Pupils bolt attachments of up to 5 N to the round top of a small robot, which also carries its switch, charging socket and distance sensors. From its centre, x forward and y left, it screws to M3 threads at (36,±45), (-17,45) and (-14,-45) in a folded frame, where they may stray by 0.5 mm; the frame's flanges lie against its underside from x -23 to 41 and from y ±39.5 to ±52.5; a servo with a 40 x 20 mm body and lug holes 48.5 x 10 mm sits lengthwise at (-37,0), with leads passing down beside it, an M6 switch at (-35,51) and an M8 socket at (-35,34.5). Sensor brackets, each on two M3 bolts 16.5 mm apart, stand at radius 75 at 0° and ±30°, shifted up to 6 mm along the rim; the wheels below reach y ±82.7, nothing may pass 190 mm across, and 3,000 are needed a year.

A disc 170 mm across is just wider than the wheels' 165 mm and stays inside the limit. It is 1.5 mm aluminium 5052-H32, turret punched, with the round edge nibbled, since 3,000 a year don't pay for a die.

In the rearmost rim slot, 5 N acts at most 61 mm behind the rear screws. That makes 305 N mm over some 120 mm of sheet between the openings, or under 7 MPa, so the deck needs no folded edge.

The frame's screws get 4 mm holes, which take up the stray of 0.5 mm. Because the rear pair is staggered, the deck fits only one way.

Twelve equal slots, 33 x 3.8 mm, repeat every 30° round the rim. They take the three brackets with their shifts and leave nine free places. At least 6.7 mm of sheet remains outside them. Two slots of 46 x 6.3 mm beside the servo opening let leads down, and eleven 3.2 mm holes are meant for other M3 attachments. All eleven keep clear of the frame's flanges. The flange would close a hole at (-2,-42), and at (1,38) it would leave 1.5 mm beside the bolt's centre, where a nut needs 2.75 mm. The nearest hole, at (3.4,-36), has 3.5 mm.

CAD program (build123d, mm):

```python
"""Top deck."""

from build123d import *

SHEET = 1.5
M3_HOLE = 3.2
DECK_D = 170
RIM_SLOTS = 12
RIM_SLOT_R = 75
RIM_SLOT_L = 33
RIM_SLOT_W = 3.8
SERVO_X = -37
SERVO_OPENING = (41, 20.5)  # takes a standard servo, 40 x 20
SERVO_HOLE_PITCH = (48.5, 10)  # standard servo lugs
SERVO_HOLE = 4.3
CABLE_SLOT = (46, 6.3)
CABLE_SLOT_Y = 20
ACCESSORY_HOLES = [(-2.3, -19.2), (36.8, -19.2), (-2.3, 25.8), (36.8, 25.8), (46.4, -42), (3.4, -36),
                   (-2, 33), (14, 31.6), (42, 31.6), (46.6, 39), (47, 14.6)]  # their nuts clear the frame's flanges
DECK_SCREWS = [(36, 45), (-17, 45), (36, -45), (-14, -45)]  # the rear pair is staggered, so the deck fits one way only
DECK_SCREW_HOLE = 4  # takes up the four bends of the folded frame
SWITCH_AT = (-35, 51)
SWITCH_HOLE = 6.4
JACK_AT = (-35, 34.5)
JACK_HOLE = 8.3

with BuildPart() as deck:
    with BuildSketch():
        Circle(DECK_D / 2)
        with PolarLocations(RIM_SLOT_R, RIM_SLOTS):
            SlotOverall(RIM_SLOT_L, RIM_SLOT_W, rotation=90, mode=Mode.SUBTRACT)
        with Locations((SERVO_X, 0)):
            Rectangle(*SERVO_OPENING, mode=Mode.SUBTRACT)
            with GridLocations(*SERVO_HOLE_PITCH, 2, 2):
                Circle(SERVO_HOLE / 2, mode=Mode.SUBTRACT)
            with GridLocations(0, 2 * CABLE_SLOT_Y, 1, 2):
                SlotOverall(*CABLE_SLOT, mode=Mode.SUBTRACT)
    extrude(amount=SHEET)
    with Locations(*ACCESSORY_HOLES):
        Hole(M3_HOLE / 2)
    with Locations(*DECK_SCREWS):
        Hole(DECK_SCREW_HOLE / 2)
    with Locations(SWITCH_AT):
        Hole(SWITCH_HOLE / 2)
    with Locations(JACK_AT):
        Hole(JACK_HOLE / 2)

result = deck.part
```
